Each phase of a servo motor leaves through one contact in a size 1.5 power socket. Positions are along its axis from the back of the socket's insulating floor, forward positive.

- Plug: its spring contact takes a 3.6 mm pin.
- Floor: a 3.7 mm hole from 0 to 5.5 mm. The cup around the contacts ends at 20.9 mm, and no live tip may reach it.
- The earth contact ends at 20 mm. It must make before the phases and break after them.
- Behind: an insulating sleeve with a 4.2 mm bore, from -1.6 to -11 mm. Live metal must end inside it. Between floor and sleeve, room 7 mm across.
- The plug's push and pull mustn't shift the contact.
- Lead: 4 mm² stranded copper, from behind, joined before assembly.
- Current: 21 A at standstill, about 60 A while accelerating.
- Surroundings at about 110 °C.
- 9,000 a year.

Everything here is round and on one axis, so the pin is turned from free-cutting brass C360, which conducts well enough at this size. Gold plating keeps the contact surface from tarnishing.

A collar 5 mm across and 1.5 mm long lies in the 1.6 mm space between floor and sleeve. It is wider than both holes, so it takes the pull of the plug in front and its push behind.

The 3.6 mm contact is 18 mm long. That is 2 mm short of the earth contact, so earth makes first, and 2.9 mm inside the cup's rim. Its tip is rounded 1.2 mm to lead into the plug.

The tail is 4 mm across and ends at -10 mm, 1 mm inside the sleeve. A solder cup, 3 mm wide and 7.5 mm deep, takes the lead. Its wall is the smallest section, π/4 × (4² − 3²) = 5.5 mm². At 21 A that is 3.8 A/mm².

The part in build123d (millimetres):

```python
"""Power pin. Soldered to its lead before it is laid between sleeve and floor; z = 0 is the front of its collar, at the back of the floor."""

from build123d import *

PIN_D = 3.6
PIN_L = 18
PIN_COLLAR_D, PIN_COLLAR_L, PIN_CUP_D, PIN_TAIL_D, PIN_TAIL_L = 5, 1.5, 3, 4, 8.5
DOWN = (Align.CENTER, Align.CENTER, Align.MAX)


def outline(points, plane=Plane.XY):
    """A face through the points; a third number rounds that corner."""
    face = Face(Wire.make_polygon([p[:2] for p in points]))
    for x, y, *radius in points:
        if radius:
            face = face.fillet_2d(radius[0], [face.vertices().sort_by_distance((x, y, 0))[0]])
    return plane * face


def section(points):
    """Half the section of a round piece, as (radius, z)."""
    return outline(points, Plane.XZ)


def drilled(d, depth):
    Cylinder(d / 2, depth, align=DOWN, mode=Mode.SUBTRACT)


def facing_back(z):
    return Plane((0, 0, z), x_dir=(1, 0, 0), z_dir=(0, 0, -1)).location


PIN_BACK, PIN_NOSE = -PIN_COLLAR_L - PIN_TAIL_L, 1.2
PIN_OUTSIDE = [(PIN_TAIL_D / 2, PIN_BACK), (PIN_TAIL_D / 2, -PIN_COLLAR_L), (PIN_COLLAR_D / 2, -PIN_COLLAR_L), (PIN_COLLAR_D / 2, 0), (PIN_D / 2, 0)]
length = PIN_L

with BuildPart() as pin:
    revolve(section([(0, PIN_BACK), *PIN_OUTSIDE, (PIN_D / 2, length, PIN_NOSE), (0, length)]))
    with Locations(facing_back(PIN_BACK)):
        drilled(PIN_CUP_D, PIN_TAIL_L - 1)

result = pin.part
```
